Please design the cup that hides a small motor hanging under a robot's elbow; 3,000 a year, in grinding dust.

Datum: the motor's axis, and the underside of the gear plate it hangs from; z up, y forward. The plate reaches x ±33, y -33.5 to 88.5 and z 0 to 30, with 8 mm corners. The motor is 55 mm square and ends at z -112; its plugs need 40 mm below that. Cables come down behind the plate, through a 28 mm hole in the elbow at x 0, y -46.5. Those of the next motor go on to the rear, spread side by side up to 35 mm wide, and are already connected when the cup goes on from below.

Two M4 threads in the plate's left side, at y 34.5 and 70.5, z 6, hold the cup. The same screws hold a 3 mm steel plate outside it, which carries two panel sockets at y 64.5, z -20 and -58. Each socket needs a 25.5 mm hole.

The cup goes on from below, so it is moulded with its opening upward and 1° of draft on all sides. ABS 2.5 mm thick is enough, because the steel plate takes the knocks on the plugs.

The rim rises 14 mm past the plate's underside and fits round it closely on three sides, which locates the cup; two screws then hold it. Behind the motor the wall stands back to y -63.5, leaving room for the cables to bend. The bottom lies at z -158, so the plugs have 43 mm below the motor.

The cables are in place first, so the rear wall has a slot open to the rim, 40 mm wide at its foot and about 48 mm at the top. Dust can enter there; the cup is a guard, not a seal. The lower front edge is bevelled, and edges have a 9 mm radius.

Screw and socket holes lie across the mould's pull and are drilled in a jig.

The part in OpenSCAD (millimetres):

```openscad
// J4 motor cover, drawn in the elbow's frame: the brief's datum lies at x -38, y 141.5, z 66, and the axes point the same way.

$fn = 96;
eps = 0.1;

CLEARANCE = 4.5;  // M4

CUP_RIM = 80;
CUP_WALL = 2.5;
CUP_R = 9;
CUP_DRAFT = 1;
CUP_SLOPE = tan(CUP_DRAFT);

// the drafted sides, at the height of the datum
CUP_DATUM = 66;
CUP_X = [-73.5, -2.3];
CUP_Y = [78, 232.5];

// the floor, and the slanted facet that rises from it
CUP_FLOOR = -92;
CUP_SLANT_Y = 186;
CUP_SLANT = 0.7;

CUP_NOTCH = [[-58, -30], [-18, -30], [-13, 100], [-63, 100]];
CUP_NOTCH_R = 8;

SOCKETS = [[-206, -20], [-206, -58]];
SOCKET_HOLE = 25.5;
CUP_BOLTS = [[-176, 6], [-212, 6]];

// Centres of the rounded corners, CUP_R inside the facets
function side_inset(z) = CUP_R / cos(CUP_DRAFT) - (z - CUP_DATUM) * CUP_SLOPE;
function xs(z) = [CUP_X[0] + side_inset(z), CUP_X[1] - side_inset(z)];
function front(z) = CUP_Y[0] + side_inset(z);
function back(z) = CUP_Y[1] - side_inset(z);
function slant(z) = CUP_SLANT_Y + CUP_SLANT * (z - CUP_FLOOR) - CUP_R * sqrt(1 + pow(CUP_SLANT, 2));

low = CUP_FLOOR + CUP_R;
knee = (back(0) - slant(0)) / (CUP_SLANT - CUP_SLOPE);  // where the slant meets the back
high = CUP_RIM + 2 * CUP_R;

CUP_CORNERS = [
    for (x = xs(low)) each [[x, front(low), low], [x, slant(low), low]],
    for (x = xs(knee)) [x, back(knee), knee],
    for (x = xs(high)) each [[x, front(high), high], [x, back(high), high]]
];

module ball(r) {
    rotate_extrude()
        intersection() {
            circle(r);
            translate([0, -r]) square([r, 2 * r]);
        }
}

// A body bounded by flat facets with rounded edges; with wall, the room inside it.
// It runs on above the rim.
module faceted(wall = 0) {
    hull()
        for (p = CUP_CORNERS)
            translate(p) ball(CUP_R - wall);
}

module cup_form() {
    intersection() {
        faceted();
        translate([-200, 0, CUP_RIM - 300]) cube([400, 400, 300]);
    }
}

module cup_notch() {
    translate([0, 86, 0])
        rotate([90, 0, 0])
            linear_extrude(24)
                offset(r = CUP_NOTCH_R) offset(delta = -CUP_NOTCH_R)
                    polygon(CUP_NOTCH);
}

// Places children on the drafted side: x toward -Y, y up, z outward
module cup_side() {
    translate([CUP_X[0], 0, CUP_DATUM])
        rotate([0, -CUP_DRAFT, 0])
            rotate([90, 0, -90])
                children();
}

module drilled(points, d) {
    for (p = points)
        translate([p[0], p[1], -CUP_WALL - eps])
            cylinder(d = d, h = CUP_WALL + 2 * eps);
}

module cup_holes() {
    cup_side() {
        drilled(CUP_BOLTS, CLEARANCE);
        drilled(SOCKETS, SOCKET_HOLE);
    }
}

difference() {
    cup_form();
    faceted(CUP_WALL);
    cup_notch();
    cup_holes();
}
```
